- Tilts two flameproof cameras, one on each end, and carries their leads.
- Datum: the shaft's middle, at 0; sizes apply to both sides unless signed.
- Bearings 6804, bore 20, from 27 to 34.
- Worm wheel, encoder ring and stop finger, bore 20.02 with a 4 mm keyway, fill -11.35 to +27.
- Fixed sleeves, bore 20.12, from 35 to 73.5, are flame paths; 20 mm lip seals follow up to 81.
- Camera sockets: bore 20 from 82 to 91.5, then 18 to 109. Two M6 set screws at 87, a quarter turn apart. The narrow bore needs a 1.5 mm O-ring and 12.5 mm of unbroken flame path.
- Two 4 mm leads enter between the bearings, and one leaves at each end.
- Load: 150 N down, 140 out and 100 forward of the axis.
- 100 a year.

Everything goes on from the ends, so the shaft steps down outward: 20 mm at the bearings, 19.97 under the sleeves and 17.97 in the narrow bores. It is turned from 303 stainless, which won't rust under the seals, and ground in one holding.

An 11 mm bore takes the leads. They enter by a 13 × 9 mm slot, cut in a 25 mm collar where there is metal to spare. The same collar is the shoulder for the stop finger on one side and a bearing on the other. Both ends of the bore are flared, so that the leads can bend there.

The hand load gives 150 × 109.5 = 16.4 N m at the bearing, or 23 MPa in the hollow section. Flats 1 mm deep under the set screws carry the 15 N m of twist and keep burrs off the sliding fit. The O-ring groove sits at 94.3 mm and leaves about 13 mm of unbroken land beyond it.

CAD program (build123d, mm):

```python
"""Tilt shaft. Hollow: the camera cables enter by the slot in its collar and leave at both ends. Outside the bearings' seats it is a little thinner."""

from build123d import *

KEYS = {4: (4, 2.5, 1.8), 6: (6, 3.5, 2.8), 8: (7, 4, 3.3)}  # DIN 6885 width: height, depth in the shaft, depth in the hub
BEARINGS = {"6000": (10, 26, 8), "6004": (20, 42, 12), "6005": (25, 47, 12), "6204": (20, 47, 14), "6205": (25, 52, 15), "6804": (20, 32, 7)}
SLIDE_FIT = 0.03  # clearance of a hub or collar on its shaft
GROOVES = {1.5: (2, 1.2), 2: (2.65, 1.6), 3: (4, 2.3)}  # an O-ring's cord: width and depth of its groove
CORD = 2
FLANGE_Z = 351.5
FLANGE_T = 14.5
LID_Z = FLANGE_Z + FLANGE_T
LID_T = 19.05
LID_TOP = LID_Z + LID_T
NOSE_THREAD = 56
SPIGOT_D = 84
COLUMN_Z = 567
COLUMN_BORE = 110
CAP_THREAD = 112
FLOOR_T = 6
SPIGOT_L = 19
SPIGOT_RING = 2.8
WORM_WHEEL_W = 10
HEAD_SHAFT_D = 20
HEAD_BORE = 11
BRACKET_HALF = 21.5
FINGER_T = 6.35
PEDESTAL_H = 88
PEDESTAL_ROOF = 16
NECK_Z = LID_TOP + PEDESTAL_H
PAN_WORM_Z = NECK_Z - PEDESTAL_ROOF - BRACKET_HALF
SPINDLE_FLANGE = 58
SPINDLE_TOP = COLUMN_Z - FLOOR_T + SPIGOT_L - PAN_WORM_Z
TILT_BEARING_X = 27
TILT_STEP = 91.5
TILT_END = 109
TILT_END_D = 18
TILT_MOUTH = 1.5
CABLE_SLOT = (-19, 13, 9)
TILT_SEAT_X, TILT_COLLAR_X = TILT_BEARING_X + BEARINGS["6804"][2], -WORM_WHEEL_W / 2 - FINGER_T
SLEEVE_D = 36
SLEEVE_SEAT_X = 55.5
COLLAR_X = 82
COLLAR_SET = 5
TILT_KEY = (3, 4, 28)
FLAT_L = 8
FLAT_R = 9
BEZEL_THREAD = 82
BEZEL_RELIEF, BEZEL_NECK = 3, 2.4  # the relief behind a bezel's thread holds its O-ring: its length, and how far it lies under the thread
LOCK_LAND = 6
REAR_SEAT = 73
LAMP_THREAD = 70
BEZEL_MOUTH = 2 * GROOVES[CORD][1] - BEZEL_NECK  # a housing's mouth is this much wider than its thread
SPIGOT_SEALS = {  # piece: the bore that its O-ring seals, the height of the groove, and the cord
    "Trunnion": (SPIGOT_D, -4.5, CORD), "Column floor": (COLUMN_BORE, FLOOR_T + SPIGOT_RING, CORD), "Spindle": (SPINDLE_FLANGE, SPINDLE_TOP - SPIGOT_L + SPIGOT_RING, CORD),
    "Camera back": (REAR_SEAT, SPIGOT_RING, CORD), "Tilt shaft": (TILT_END_D, TILT_STEP + 2.8, 1.5), "Tilt sleeve": (SLEEVE_D + BEZEL_MOUTH, SLEEVE_SEAT_X - BEZEL_RELIEF / 2, CORD),
    **{name: (thread + BEZEL_MOUTH, -land - BEZEL_RELIEF / 2, CORD)
       for name, thread, land in (("Camera bezel", BEZEL_THREAD, 0), ("Lamp bezel", LAMP_THREAD, 0), ("Nose bezel", NOSE_THREAD, LOCK_LAND), ("Column cap", CAP_THREAD, LOCK_LAND))}}


def profile(points, plane=Plane.XY):
    """A closed outline. A third number rounds that corner, or chamfers it if negative."""
    with BuildSketch(plane) as sketch:
        with BuildLine():
            Polyline(*[p[:2] for p in points], close=True)
        make_face()
        for x, y, size in (p for p in points if len(p) == 3 and p[2]):
            corner = sketch.vertices().sort_by_distance((x, y, 0))[0]
            fillet(corner, size) if size > 0 else chamfer(corner, -size)
    return sketch.sketch


def turned(*points):
    """Half section of a round piece, from diameters and heights. A third number chamfers that edge, or rounds it if negative."""
    return profile([(p[0] / 2, p[1], -p[2] if len(p) == 3 else 0) for p in points], Plane.XZ)


def ring_recess(inner, outer, bottom, height):
    revolve(turned((inner, bottom), (outer, bottom), (outer, bottom + height), (inner, bottom + height)), Axis.Z, mode=Mode.SUBTRACT)


def spigot_groove(piece, end=1):
    bore, z, cord = SPIGOT_SEALS[piece]
    width, depth = GROOVES[cord]
    ring_recess(bore - 2 * depth, bore, end * z - width / 2, width)


def key_seat(d, z, width, length):
    """A closed keyway on the +x side of a shaft."""
    with BuildSketch(Plane.YZ.offset(d / 2 - KEYS[width][1])) as seat:
        with Locations((0, z)):
            SlotOverall(length, width, rotation=90)
    extrude(seat.sketch, amount=width, mode=Mode.SUBTRACT)


land, tip = HEAD_SHAFT_D - SLIDE_FIT, TILT_END_D - SLIDE_FIT
end = [(HEAD_SHAFT_D, TILT_SEAT_X), (land, TILT_SEAT_X), (land, TILT_STEP, 0.3), (tip, TILT_STEP), (tip, TILT_END, 0.6), (HEAD_BORE, TILT_END, TILT_MOUTH)]
with BuildPart() as shaft:
    revolve(turned(*[(p[0], -p[1], *p[2:]) for p in reversed(end)], (HEAD_SHAFT_D, -TILT_BEARING_X), (25, -TILT_BEARING_X, 0.3), (25, TILT_COLLAR_X, 0.3),
                   (HEAD_SHAFT_D, TILT_COLLAR_X), *end), Axis.Z)
    key_seat(HEAD_SHAFT_D, *TILT_KEY)
    for side in (1, -1):
        spigot_groove("Tilt shaft", side)
        with Locations(*[Rot(0, 0, turn) * Pos(HEAD_SHAFT_D / 2 + FLAT_R, 0, side * (COLLAR_X + COLLAR_SET)) for turn in (0, -90)]):
            Box(HEAD_SHAFT_D, HEAD_SHAFT_D, FLAT_L, mode=Mode.SUBTRACT)
    with BuildSketch(Plane.YZ):
        with Locations((0, CABLE_SLOT[0])):
            SlotOverall(*CABLE_SLOT[1:], rotation=90)
    extrude(amount=-HEAD_SHAFT_D, mode=Mode.SUBTRACT)

result = shaft.part
```
